This is the front and both sides of a wrapping machine's control box; roof, floor and back are separate 2 mm sheets.

The outside lines up with the column: 432 wide, 170 deep, 400 high over roof and floor, right front corner radius 12 mm, left 9.5 mm, as on the roof and floor.

Front, from left side and underside:
- controllers, body 44.4 mm square: (54, 262), (148, 262)
- display body 164 × 88: (295, 259)
- 22 mm selectors with locating keys: (54, 187), (150, 187)
- 22 mm buttons with keys: (54, 129), (102, 129), (150, 129)
- 22 mm lamps (248, 129), (342, 129); emergency stop (295, 129)
- 0.5 mm fascia with the same openings, glued on: from (11, 75) to (399, 345)

Right side, from front and underside:
- 92 mm fan, screws 82.5 apart: (90, 271)
- 22 mm isolator: (81, 125)

Operators also want a lasting rule on the front for measuring bags up to 200 mm. The stop button gets struck by hand. Dusty, dry room; 300 a year.

One folded sheet makes all three faces, so there is no seam on the side that the operator sees and touches. DC01 at 1.5 mm takes a blow on the stop button once the other sheets are welded in, and it bends and paints well.

All openings are laser-cut in the flat, which places them to each other better than drilling a finished box. Holes for 22 mm devices are 22.3 mm; those for selectors and buttons have a notch, so that the devices can't turn. The fan gets an 86 mm opening and four 4.5 mm holes.

Two bends finish the shape. The right one has a 10.5 mm inside radius, which gives the column's 12 mm outside. The sheet is 396 mm high, to fit between roof and floor. The rule is engraved along the top edge before folding: 360 mm long, a mark every 5 mm, 0.25 mm deep, so it can't peel off.

CAD program (build123d, mm):

```python
"""Control box, drawn where it stands in the machine.

x = 0 is the left face of the machine's base, y = 0 the product's centre line, z = 0 the floor.
The box's left side lies at x = 258, its front at y = 165 and its underside, with the floor sheet, at z = 1050.
"""

import math
from build123d import *

BASE_HALF = 335
WALL_FRONT = 165
WALL_RIGHT = 257
COLUMN_RIGHT = 690
BOX_BOTTOM = 1050
TOP = 1450
CLEAR = {3: 3.4, 4: 4.5, 5: 5.5, 6: 6.6, 8: 9, 10: 11}  # ISO 273 medium
CUT = Mode.SUBTRACT
RIGHT = (1, 0, 0)
REAR = (0, 1, 0)
UP = (0, 0, 1)
ALONG = {"X": RIGHT, "Y": REAR, "Z": UP}
CENTRE = [(0, 0)]


def point(axis, at, place):
    u, v = place
    return {"X": (at, u, v), "Y": (u, at, v), "Z": (u, v, at)}[axis]


def across(axis, at):
    return {"X": Plane.YZ.offset(at), "Y": Plane.XZ.offset(-at), "Z": Plane.XY.offset(at)}[axis]


def polar(radius, angle, centre=(0, 0)):
    return centre[0] + radius * math.cos(math.radians(angle)), centre[1] + radius * math.sin(math.radians(angle))


def ring(circle, count, start=0, centre=(0, 0)):
    return [polar(circle / 2, start + 360 * k / count, centre) for k in range(count)]


def grid(us, vs):
    return [(u, v) for u in us for v in vs]


def outline(corners):
    """A sketch through corners (u, v) or (u, v, radius)."""
    spots, stops = [Vector(c[0], c[1]) for c in corners], []
    for k, (here, corner) in enumerate(zip(spots, corners)):
        radius = corner[2] if len(corner) > 2 else 0
        back, on_ = (spots[k - 1] - here).normalized(), (spots[(k + 1) % len(spots)] - here).normalized()
        half = math.radians(back.get_angle(on_)) / 2
        stops.append((here + back * radius / math.tan(half), here + (back + on_).normalized() * (radius / math.sin(half) - radius), here + on_ * radius / math.tan(half)) if radius else (here,))
    with BuildSketch(mode=Mode.PRIVATE) as sketch:
        with BuildLine():
            for before, stop in zip(stops[-1:] + stops, stops):
                if (stop[0] - before[-1]).length > 1e-6:
                    Line(before[-1], stop[0])
                if len(stop) > 1:
                    ThreePointArc(*stop)
        make_face()
    return sketch.sketch


def prism(axis, start, end, corners, mode=Mode.ADD):
    """Extrudes an outline, or a sketch, along an axis."""
    start, end = sorted((start, end))
    extrude(across(axis, start) * (outline(corners) if isinstance(corners, list) else corners), end - start, ALONG[axis], mode=mode)


def block(x0, x1, y0, y1, z0, z1, mode=Mode.ADD):
    with Locations(((x0 + x1) / 2, (y0 + y1) / 2, (z0 + z1) / 2)):
        Box(abs(x1 - x0), abs(y1 - y0), abs(z1 - z0), mode=mode)


def boss(axis, start, end, diameter, places=CENTRE, mode=Mode.ADD):
    with Locations(*[on(point(axis, (start + end) / 2, p), ALONG[axis]) for p in places]):
        Cylinder(diameter / 2, abs(end - start), mode=mode)


def drill(axis, start, end, diameter, places=CENTRE):
    boss(axis, start, end, diameter, places, CUT)


def sheet_section(thickness, line, radius=None):
    """The corners of bent sheet. line is one face, and the metal lies to its left; a third number is a bend's own inside radius."""
    spots = [Vector(c[0], c[1]) for c in line]
    lefts = [(b - a).normalized().rotate(Axis.Z, 90) for a, b in zip(spots, spots[1:])]
    face, other = [], []
    for corner, here, before, after in zip(line, spots, lefts[:1] + lefts, lefts + lefts[-1:]):
        inside, turn = corner[2] if len(corner) > 2 else radius or thickness, before.cross(after).Z
        there = here + (before + after) * thickness / (1 + before.dot(after))
        radii = (0, 0) if abs(turn) < 1e-9 else (inside + thickness, inside) if turn > 0 else (inside, inside + thickness)
        face.append((here.X, here.Y, radii[0]))
        other.append((there.X, there.Y, radii[1]))
    return face + other[::-1]


def folded(axis, start, end, thickness, line, radius=None):
    """Sheet with its bends along an axis."""
    prism(axis, start, end, sheet_section(thickness, line, radius))


def on(at, z=UP, x=None):
    """The place of a piece whose own z, and x, point these ways."""
    return Location(Plane(at, x or (RIGHT if abs(Vector(z).Z) > 0.99 else UP if abs(Vector(z).Z) < 1e-9 else REAR), z))


FAN_P = 82.5  # pitch of the four screw holes
FAN_BORE = 88  # air duct's inner diameter
SKIN = 2
COLUMN_RADIUS = 12
BOX_LEFT, BOX_SHEET, FASCIA = WALL_RIGHT + 1, 1.5, 0.5
FASCIA_Y = WALL_FRONT - FASCIA
HEAT_CONTROLLERS, SELECTORS = grid((312, 406), (1312,)), grid((312, 408), (1237,))
BUTTONS = dict(zip(("Start", "Stop", "Inch"), grid((312, 360, 408), (1179,))))
LAMPS, STOP = {"Mark": (506, 1179), "Power": (600, 1179)}, (553, 1179)
DISPLAY = (553, 1309)
DISPLAY_BODY = (164, 88)
FAN, ISOLATOR = (255, 1321), (246, 1175)  # on the right side, as (y, z)


def panel_holes():
    y = (FASCIA_Y, WALL_FRONT + BOX_SHEET)
    drill("Y", *y, 22.3, SELECTORS + [*BUTTONS.values(), *LAMPS.values(), STOP])  # IEC 60947-5-1
    for x, z in SELECTORS + [*BUTTONS.values()]:
        block(x - 1.6, x + 1.6, *y, z, z + 12.95, CUT)
    for (x, z), (wide, high) in [(p, (45, 45)) for p in HEAT_CONTROLLERS] + [(DISPLAY, [v + 1 for v in DISPLAY_BODY])]:  # IEC 61554
        block(x - wide / 2, x + wide / 2, *y, z - high / 2, z + high / 2, CUT)


RULE_X, RULE_Z, RULE_LENGTH = 278, TOP - 14, 360  # for measuring the bags
RULE_TICKS = [[(RULE_X + mm, WALL_FRONT, RULE_Z + up) for up in (0, 4 if mm % 10 else 7 if mm % 50 else 10)] for mm in range(0, RULE_LENGTH + 1, 5)]
ticks = RULE_TICKS

x = (COLUMN_RIGHT - BOX_SHEET, COLUMN_RIGHT)
with BuildPart() as box:
    folded("Z", BOX_BOTTOM + SKIN, TOP - SKIN, BOX_SHEET, [(BOX_LEFT, BASE_HALF), (BOX_LEFT, WALL_FRONT, 8), (COLUMN_RIGHT, WALL_FRONT), (COLUMN_RIGHT, BASE_HALF)], COLUMN_RADIUS - BOX_SHEET)
    panel_holes()
    drill("X", *x, FAN_BORE - 2, [FAN])
    drill("X", *x, CLEAR[4], ring(FAN_P * math.sqrt(2), 4, 45, FAN))
    drill("X", *x, 22.3, [ISOLATOR])
    for (at, y, foot), (_, _, tip) in ticks:
        block(at - 0.25, at + 0.25, y, y + 0.25, foot, tip, CUT)

result = box.part
```
